- The shoulder of a robot arm turns on its base column, ±180° at 90°/s. This part seals the seam between them and hides the shoulder's screws.
- Datum: the column's top face, z = 0, a flat ring from Ø159 to 164.
- The shoulder has a groove of Ø157 above that face, ending at a step at z = 12. Above the step its skin is Ø164.
- Eighteen countersunk screw heads, Ø9, lie just below the groove's surface, centred at z = 6.
- The outside should be flush with column and shoulder.
- A technician must reach the screws without spoiling the part.
- Dust and splashes, IP54; some grease. 300 a year.

Sealing and hiding are both done by one closed ring of compression-moulded nitrile rubber. It can be rolled off for service and put back, which a glued strip or a rigid cover held by its own screws would make harder.

The ring's bore is 155.6 mm on a 157 mm groove. That stretch of 0.9% holds it without fasteners. Its body runs from z = 2 to the step at z = 12. The outside is moulded at 162.6 mm, which stretches to 164 and lies flush. Moulded at 164 mm, the wall would be 4.2 mm in a groove 3.5 mm deep, so once stretched on the ring would measure about 165.4 mm and stand 0.7 mm proud all round.

The last 2 mm down to the column is bridged by a lip. It starts at the bore and leans outward to keep splashes out. Its edge is moulded 1.4 mm smaller too, at 158.6 to 160.6 mm, and runs on the top face between 160 and 162 mm; without that it would stretch to about 161.4 to 163.4 mm, close to the column's edge. It is moulded 0.3 mm past that face, so it stays in touch as the shoulder turns. The body itself never touches the column.

The model, in OpenSCAD:

```openscad
// Base band.

$fn = 360;

BAND_W = 12;
BAND_T = 3.5;
SEAL_LIP = 2;
LIP_PRESS = 0.3;
RING_STRETCH = 1.4;
CHAMFER = 0.4;

end_d = 164;  // of the shoulder link


// A rubber ring that is stretched onto its seat, where it measures d. Its lip leans outward and runs, greased, on a face at z = 0.
module lip_ring(seat, d, height) {
    // as moulded: the stretch widens both
    bore_r = (seat - RING_STRETCH) / 2;
    r = (d - RING_STRETCH) / 2;

    rotate_extrude()
        polygon([
            [bore_r, SEAL_LIP],
            [r - 2, -LIP_PRESS],
            [r - 1, -LIP_PRESS],
            [r - 1, LIP_PRESS],
            [r - 2.2, SEAL_LIP],
            [r - CHAMFER, SEAL_LIP],
            [r, SEAL_LIP + CHAMFER],
            [r, height - CHAMFER],
            [r - CHAMFER, height],
            [bore_r, height]
        ]);
}

// Hides a roll joint's screws, and seals on the end of the link before.
module base_band() {
    lip_ring(end_d - 2 * BAND_T, end_d, BAND_W);
}

base_band();
```
